The motor in a robot's wrist sits under a cover, and dust and oil mist must not creep in at the joint. This piece lies between the two flat faces, each 99.6 × 95.6 mm with 16 mm corners. From the centre, four M4 screws pass at 37 mm in x and 35 mm in y. The cover's wall is 4 mm thick, with a pillar round each screw that reaches in to x = 30 and y = 28. Inside the joint, a 40 mm square motor stands in the middle, and a bracket's foot covers x from -39 to -23 and y from -9 to 23; both must stay free. The cover comes off for service. The yearly need is 500.

NBR withstands the oil, and a flat sheet suits two machined faces. At 500 a year the laser cuts it without a die.

The outline follows the faces. The opening is a cross rather than a rectangle: it runs out to 44 and 42 mm between the pillars and steps back to 28 and 27 mm at the corners. The rubber therefore lies under the whole wall and under each pillar, and the screws press on full support. The bracket's foot keeps 4 mm of room or more.

The narrowest band is 5.8 mm wide, enough to handle without tearing. The screw holes are 4.5 mm and have at least 5.7 mm of rubber to the opening.

I take 1 mm sheet and count on about 15% squeeze, which leaves 0.85 mm under the cover. That evens out small errors in the faces, and four screws can still pull it down.

The model, in CadQuery:

```python
"""Cap gasket."""

import cadquery as cq

GASKET_T = 1
CAP_PLAN = (2 * 49.8, 2 * 47.8)
CAP_R = 16
CAP_SCREWS = [(u, v) for u in (-37, 37) for v in (-35, 35)]
CAP_SCREW_D = 4.5
CAP_WINDOW = [(k * u, k * v) for k in (1, -1) for u, v in ((28, -42), (28, -27), (44, -27), (44, 27), (28, 27), (28, 42))]
WINDOW_R = 4

window = cq.Workplane("XY").polyline(CAP_WINDOW).close().extrude(GASKET_T).edges("|Z").fillet(WINDOW_R)
screws = cq.Workplane("XY").pushPoints(CAP_SCREWS).circle(CAP_SCREW_D / 2).extrude(GASKET_T)

result = (
    cq.Workplane("XY")
    .rect(*CAP_PLAN)
    .extrude(GASKET_T)
    .edges("|Z")
    .fillet(CAP_R)
    .cut(window)
    .cut(screws)
)
```
